A power chuck's piston is pulled rearward through the 90 mm collar of a coupling ring, and this part shuts that collar into the piston and carries the full 63 kN from it. Measured forward from the piston's rear face, the piston has an M92 x 1.5 inside thread 16 mm deep, three M4 set screws pointing inward at 3 mm, and a shoulder at 21 mm; the 4.9 mm thick collar needs 0.1 mm of play against that shoulder, and its 84 mm barrel must turn freely through the part. Behind the piston the part may enter a 95 mm bore at the end of the stroke, and it is fitted once from behind, in a yearly run of 500.

The depth of this ring sets the collar's play. A 94.4 mm head therefore stops on the piston's rear face and puts the ring's front 16 mm inside. That leaves 5 mm for the 4.9 mm collar. The head overlaps the thread's edge by 1.2 mm and clears the 95 mm bore by 0.3 mm all round.

The pull tends to lift the head off, so the thread carries it. Over 9 mm of thread, with half of its cylinder counted as metal, the shear is 63,000 / (0.5 x π x 90 x 9) = 50 MPa. The ring is turned from 42CrMo4 tube.

The bore is 84.3 mm, so the barrel turns without touching. Between thread and head lies a plain neck, 90 mm across and 6 mm long. The set screws press on its middle and leave the thread unmarked. Four slots across the head, 6 mm wide and 3 mm deep, take the wrench.

The model, in build123d:

```python
"""Stop ring. Its front is z = 0 and z points forward, so the piston's rear face lies at z = -16."""

from build123d import *

EDGE = 1
PISTON_L = 58
STOP_THREAD = 92
RING_AT = 37
RING_D = 84
LIP_H = 5
STOP_L, STOP_BORE, STOP_ROOT = PISTON_L - RING_AT - LIP_H, RING_D + 0.3, STOP_THREAD - 2 * EDGE
STOP_NECK, STOP_HEAD, STOP_HEAD_H, STOP_SLOTS, STOP_SLOT, STOP_SLOT_DEEP = 6, 94.4, 5, 4, 6, 3
UP = (Align.CENTER, Align.CENTER, Align.MIN)


def turned(*profile):
    """A solid of revolution about z from (diameter, z) corners."""
    with BuildPart() as part:
        with BuildSketch(Plane.XZ):
            Polygon(*[(d / 2, z) for d, z in profile], align=None)
        revolve(axis=Axis.Z)
    return part.part


rear, neck = -STOP_L - STOP_HEAD_H, STOP_NECK - STOP_L
with BuildPart() as ring:
    add(turned((STOP_BORE, 0), (STOP_ROOT, 0), (STOP_THREAD, -EDGE), (STOP_THREAD, neck), (STOP_ROOT, neck),
               (STOP_ROOT, -STOP_L), (STOP_HEAD, -STOP_L), (STOP_HEAD, rear), (STOP_BORE, rear)))
    with Locations((0, 0, rear)), PolarLocations(RING_D / 2, STOP_SLOTS):  # wrench slots
        Box(STOP_THREAD / 4, STOP_SLOT, STOP_SLOT_DEEP, align=UP, mode=Mode.SUBTRACT)

result = ring.part
```
